A rubber wiper has to lie flat on the end of a small ball carriage, although its only two screws are near the top. This part backs it. Sizes are up from the rail's foot and out from the mid-plane.

- It lies on a plastic cap 26.6 wide, from 3.1 to 12.4 up, with 1.5 mm chamfers on the top corners and 0.5 mm on the bottom ones.
- Two M2 countersunk screws, 90 degrees, heads 3.8 across, sit 7 out and 10.2 up. Each pulls with 250 N.
- Grease passes through a 2 mm hole in the cap, central and 10.5 up.
- The rail is 12 wide and 8 high. Its side grooves are nearly round, 1.19 mm in radius about a line 6.2 out and 5.7 up, so 5.0 out at the bottom. A channel 0.9 high runs on from there to 4.15 out. No contact allowed.
- The rubber is bonded to the outer face and needs backing inside the grooves too.
- Wire sockets in the cap, 0.52 square, 5.93 out and 5.7 up, must be covered.
- At most 1 mm of carriage length. 200,000 a year.

Stiffness in under 1 mm suggests sheet steel. DC01, 0.5 mm thick, is cheap to stamp at 200,000 a year, and phosphating gives the rubber a surface to bond to.

The outline follows the cap. The opening clears the rail's top and sides by about 0.5 mm. On each side a tongue 1.5 mm high reaches into the rail's groove, to 5.45 mm from the mid-plane, and clears it by 0.44 mm. It backs the rubber there and covers the wire socket.

The screw holes are 2.2 mm, with countersinks opening to 2.8 mm. These are 0.3 mm deep, or 0.6 of the thickness, so they can be coined without a knife edge. Each head bears on a ring of 2.36 mm²: 250 / 2.36 = 106 MPa, which suits steel but not plastic. The rest of the head stands proud of the plate.

The grease hole is 2.2 mm, so it does not mask the cap's. Outer corners are rounded for the blanking tool.

CAD program (build123d, mm):

```python
"""Wiper plate. The face that lies on the cap is at x = 0."""

from math import isclose
from build123d import *

RAIL_W = 12
RAIL_H = 8
BALL_Y, BALL_Z = 6.2, 5.7
SCREW_Y, SCREW_Z = 7, 10.2
SCREW_CLEAR_D = 2.2
CAP_W = 26.6
CAP_TOP = 12.4
CAP_BOTTOM = 3.1
CAP_SHOULDER = 1.5
CAP_FOOT = 0.5
SCOOP_R = 1
OIL_Z = 10.5
PLATE_T, PLATE_R, PLATE_SEAT_D, PLATE_TONGUE_W = 0.5, 0.8, 2.8, 1.5
LIP_GAP = 0.5  # room round the rail behind the lip
PORT_D = 2.2
ON_BASE = (Align.CENTER, Align.MIN)


def both_sides(y, z):
    return [(y, z), (-y, z)]


def end_outline():
    """The outside of caps and wipers."""
    with BuildSketch() as outline:
        with Locations((0, CAP_BOTTOM)):
            Rectangle(CAP_W, CAP_TOP - CAP_BOTTOM, align=ON_BASE)
        chamfer(outline.vertices().group_by(Axis.Y)[-1], CAP_SHOULDER)
        chamfer(outline.vertices().group_by(Axis.Y)[0], CAP_FOOT)
    return outline.sketch


def plate_outline():
    """Its tongues carry the wiper's lips in the rail's grooves, and close the cap's wire sockets."""
    outside = end_outline()
    with BuildSketch() as outline:
        add(outside)
        fillet(outline.vertices(), PLATE_T / 2)
        RectangleRounded(RAIL_W + 2 * LIP_GAP, RAIL_H + LIP_GAP, PLATE_R, align=ON_BASE, mode=Mode.SUBTRACT)
        with Locations(both_sides(BALL_Y + SCOOP_R, BALL_Z)):
            SlotCenterToCenter(2 * SCOOP_R, PLATE_TONGUE_W)
        beside_rail = outline.vertices().filter_by(lambda corner: isclose(abs(corner.X), RAIL_W / 2 + LIP_GAP))
        fillet(beside_rail.filter_by_position(Axis.Y, 0, BALL_Z + SCOOP_R), PLATE_T / 2)
    return outline.sketch


outline = plate_outline()
with BuildPart() as plate:
    with BuildSketch(Plane.YZ):
        add(outline)
    extrude(amount=PLATE_T)
    with Locations(Plane.YZ.offset(PLATE_T)):
        with Locations(both_sides(SCREW_Y, SCREW_Z)):
            CounterSinkHole(SCREW_CLEAR_D / 2, PLATE_SEAT_D / 2, counter_sink_angle=90)
        with Locations((0, OIL_Z)):
            Hole(PORT_D / 2)

result = plate.part
```
